Thin leads pass through drilled metal walls all over a satellite, and launch vibration would saw them on the edges. Nine linings are needed a year.

- Holes: 6 mm, in aluminium 1.52, 3.04 and 8 mm thick, and in a sandwich deck 26 mm thick, whose 1.52 mm upper skin is opened to 6.6 mm over the 6 mm hole. There the lining goes in from above, and the lead starts at an antenna's contact in the middle of the hole, 9 mm above the deck's underside.
- Leads: up to 3 mm over the insulation.
- At some holes a sensor or plate lies flat over the outer face, so nothing may stand proud there.
- The lining goes in from that face and must stay put in vacuum.

The lining must be soft enough not to cut the lead's insulation, and it must not conduct. PA6 meets both needs, and nine pieces are quickly turned from rod.

The outside is 5.9 mm, which leaves 0.05 mm all round for adhesive in a 6 mm hole. A 1.3 mm wall gives a bore of 3.3 mm, so a 3 mm lead passes. A length of 9 mm covers the thickest plain wall, 8 mm, with 1 mm to spare; in thinner sheet the rest simply stands out behind. In the deck it lines the upper skin, where adhesive fills the 0.35 mm all round, and reaches 7.5 mm into the 6 mm hole below, which holds it. The deck's lower 17 mm stay unlined: the lead runs only 8 mm from the antenna's contact to the lining, and these two keep it in the middle, some 1.3 mm clear of the bare wall.

There is no flange, because covers lie flat on some of the holes. Adhesive therefore holds it. A 0.4 mm chamfer on the leading end starts it into the hole.

CAD program (build123d, mm):

```python
"""Lead bush."""

from build123d import *

LEAD_HOLE = 6
BUSH_WALL = 1.3


def outline(points, plane=Plane.XY, rounds=()):
    """A closed sketch; rounds lists (corner number, radius)."""
    with BuildSketch() as sketch:
        Polygon(*points, align=None)
        for k, radius in rounds:
            fillet(sketch.vertices().sort_by_distance((*points[k], 0))[0], radius)
    return plane * sketch.sketch


def turned(*points):
    revolve(outline(points, Plane.XZ), Axis.Z)


hole = LEAD_HOLE
long = 9
flange = 0

r = hole / 2 - 0.05
with BuildPart() as bush:
    turned((r - BUSH_WALL, -long), (r - 0.4, -long), (r, 0.4 - long), *([(r, 0), (r + 2, 0), (r + 2, flange)] if flange else [(r, 0)]), (r - BUSH_WALL, flange))

result = bush.part
```
